Job: the hard stop for a robot's turning axis. The pin hangs from an iron nose on the turntable, 280 mm from the axis, and runs against a rubber buffer at each end of travel. Take the nose's flat underside as datum. The buffers' centres lie 110 mm below it, and the highest part of the fixed base under its path is 130 mm below it. With the turntable at -42.5 degrees from the middle of its travel, the pin hangs over an open bay in the base, whose floor is 282 mm below the datum. The nose is 78 mm wide at the datum and 144 mm deep, and can be reached from above. The stop must hold the drive's peak torque of 7,800 N m without bending for good. A faster crash may bend it, and then a fitter must be able to replace it without lifting the turntable. One per robot, 300 a year.

At 280 mm the peak torque becomes 7,800 / 0.28 = 27.9 kN, acting 110 mm below the nose. The pin is turned from 42CrMo4 and hardened to 42 HRC.

The free part is 30 mm thick and ends 120 mm below the nose, 10 mm above the base. Without a collar its root would see 27.9 kN × 110 mm / 2,650 mm³ = 1,160 MPa and yield. A collar of 42 mm, 28 mm long, shortens the lever to 82 mm and brings this down to 860 MPa, under a yield of about 1,150 MPa. A 4 mm fillet eases the step.

Above the collar, a ground shank 36 mm thick and 75 mm long slides into the nose. An M12 thread in its end takes a screw from above. The screw draws the collar up against the nose, and later drives a bent pin out downwards, with the turntable turned to where the base leaves room below.

CAD program (CadQuery, mm):

```python
"""Stop pin. z = 0 is the nose's underside and z points down, so the shank lies at negative z."""

from math import radians, tan
import cadquery as cq

SLIP = 0.03
PITCH = 1.75
STOP_PIN_D = 30
STOP_PIN_L = 120
STOP_COLLAR = (42, 28)
STOP_SHANK = (36, 75)
CHAMFER = 1
FILLET = 4
SCREW_D = 12
SCREW_DEPTH = 24

start = -STOP_SHANK[1]
shank_r = (STOP_SHANK[0] - SLIP) / 2
collar_r, collar_end = STOP_COLLAR[0] / 2, STOP_COLLAR[1]
pin_r = STOP_PIN_D / 2

pin = (
    cq.Workplane("XZ")
    .moveTo(0, start)
    .lineTo(shank_r - CHAMFER, start)
    .lineTo(shank_r, start + CHAMFER)
    .lineTo(shank_r, 0)
    .lineTo(collar_r - CHAMFER, 0)
    .lineTo(collar_r, CHAMFER)
    .lineTo(collar_r, collar_end - CHAMFER)
    .lineTo(collar_r - CHAMFER, collar_end)
    .lineTo(pin_r + FILLET, collar_end)
    .tangentArcPoint((-FILLET, FILLET))
    .lineTo(pin_r, STOP_PIN_L - CHAMFER)
    .lineTo(pin_r - CHAMFER, STOP_PIN_L)
    .lineTo(0, STOP_PIN_L)
    .close()
    .revolve(360, (0, 0, 0), (0, 1, 0))
)

# a screw from above the nose draws it up, and drives a bent one out
drill_r = (SCREW_D - PITCH) / 2
drill_end = start + SCREW_DEPTH + 3 * PITCH
screw = (
    cq.Workplane("XZ")
    .polyline([
        (0, start - 1),
        (SCREW_D / 2, start - 1),
        (SCREW_D / 2, start + SCREW_DEPTH),
        (drill_r, start + SCREW_DEPTH),
        (drill_r, drill_end),
        (0, drill_end + drill_r * tan(radians(20))),
    ])
    .close()
    .revolve(360, (0, 0, 0), (0, 1, 0))
)

result = pin.cut(screw)
```
